This is the fixed core of a small drone motor: it joins bearings and stator to the arm. Heights are from the arm's top face, on the motor's axis.

- Arm: four M3 screws on a 16 mm circle, entering 3 mm from below.
- Two bearings, 9 mm outside and 4 mm wide: one from 2.6 to 6.6 mm, one from 8.2 to 12.2 mm.
- Stator: 11 mm bore with a flat 0.3 mm deep, from 5.2 to 12.2 mm. The flat must fix its angle.
- Shaft screw: a 5.7 mm head below the lower bearing.
- The rotor turns above 4.6 mm, outside a radius of 11.2 mm.
- Winding: apart from its leads, it hangs down to 3.77 mm, outside a radius of 6.9 mm.
- Three 1.7 mm leads leave side by side, centred 1.4 mm up, at 45° to the screws and on the same side as the stator's flat.

It holds against 16 N of pull and 0.2 N m, outdoors. Make it light; 8,000 a year.

The air gap depends on bearings and stator sharing an axis, so I turn the stator's tube and both bearing seats in one chucking, the lower seat with a back-boring tool. The material is 7075-T6, for strong threads in a thin foot.

Bearings go in from both ends against a 1.6 mm step with a 7.8 mm bore. The seats are 9.02 mm and the tube 10.96 mm, which leaves room for adhesive. A 12.2 mm shoulder carries the stator at 5.2 mm. The milled flat sets its angle and leaves 0.67 mm of wall beside the bearing.

The foot is 3 mm thick, so the screws end flush and stay clear of the winding. Milling cuts it to a cross with lobes 5.7 mm wide. This saves mass and lets the leads out between two lobes. A 9.4 mm mouth underneath gives the shaft screw's head room. The base is then tumbled and anodised.

The part in build123d (millimetres):

```python
"""Motor base."""

import math
from build123d import *

MOTOR_BOLTS = 16
STATOR_BORE = 11
STATOR_Z = 5.2
SHEET_T = 0.35
SHEETS = 20
STATOR_H = SHEETS * SHEET_T
STATOR_TOP = STATOR_Z + STATOR_H
STATOR_FLAT = 0.3  # in the bore and on the base's tube: it brings the leads out between two lobes
BEARING_D = 9
BEARING_W = 4
BEARING_Z = (2.6, STATOR_TOP - BEARING_W)
BASE_T, BASE_HUB_D, BASE_LOBE_R, BASE_FILLET, BASE_SHOULDER_D = 3, 12.6, 2.9, 1.6, 12.2
BASE_TUBE_D, BASE_SEAT_D, BASE_STEP_D, BASE_MOUTH_D = STATOR_BORE - 0.04, BEARING_D + 0.02, 7.8, 9.4  # stator and bearings are bonded
EDGE = 0.3  # lead-in chamfers
UP = (Align.CENTER, Align.CENTER, Align.MIN)


def polar(radius, angle):
    return radius * math.cos(math.radians(angle)), radius * math.sin(math.radians(angle))


MOTOR_SCREWS = [polar(MOTOR_BOLTS / 2, 45 + 90 * k) for k in range(4)]


def section(points):
    """A turned piece's half section, of (radius, height)."""
    with BuildSketch(Plane.XZ) as half:
        Polygon(*points, align=None)
    return half.sketch


BASE_OUTSIDE = [(MOTOR_BOLTS / 2 + BASE_LOBE_R, 0), (MOTOR_BOLTS / 2 + BASE_LOBE_R, BASE_T), (BASE_SHOULDER_D / 2, BASE_T), (BASE_SHOULDER_D / 2, STATOR_Z),
                (BASE_TUBE_D / 2, STATOR_Z), (BASE_TUBE_D / 2, STATOR_TOP - EDGE), (BASE_TUBE_D / 2 - 0.2, STATOR_TOP)]
BASE_UPPER_BORE = [(BASE_SEAT_D / 2 + 0.2, STATOR_TOP), (BASE_SEAT_D / 2, STATOR_TOP - EDGE), (BASE_SEAT_D / 2, BEARING_Z[1]), (BASE_STEP_D / 2, BEARING_Z[1])]
BASE_LOWER_BORE = [(BASE_MOUTH_D / 2, 0), (BASE_MOUTH_D / 2, BEARING_Z[0] - 0.5), (BASE_SEAT_D / 2, BEARING_Z[0]), (BASE_SEAT_D / 2, BEARING_Z[0] + BEARING_W),
                   (BASE_STEP_D / 2, BEARING_Z[0] + BEARING_W)]


def base_cross():
    with BuildSketch() as cross:
        Circle(BASE_HUB_D / 2)
        for angle in (45, 135):
            SlotCenterToCenter(MOTOR_BOLTS, 2 * BASE_LOBE_R - 0.1, rotation=angle)
        fillet([v for v in cross.vertices() if abs(math.hypot(v.X, v.Y) - BASE_HUB_D / 2) < 0.01 and min(abs(v.X), abs(v.Y)) > 1], BASE_FILLET)
    return cross.sketch


with BuildPart() as base:
    revolve(section(BASE_OUTSIDE + BASE_UPPER_BORE + BASE_LOWER_BORE[::-1]), Axis.Z)
    extrude(base_cross(), STATOR_TOP, mode=Mode.INTERSECT)
    with Locations((STATOR_FLAT - BASE_TUBE_D / 2, 0, STATOR_Z)):
        Box(1, BASE_TUBE_D, STATOR_H, align=(Align.MAX, Align.CENTER, Align.MIN), mode=Mode.SUBTRACT)
    with Locations(*MOTOR_SCREWS):
        Cylinder(1.5, BASE_T, align=UP, mode=Mode.SUBTRACT)  # M3

result = base.part
```
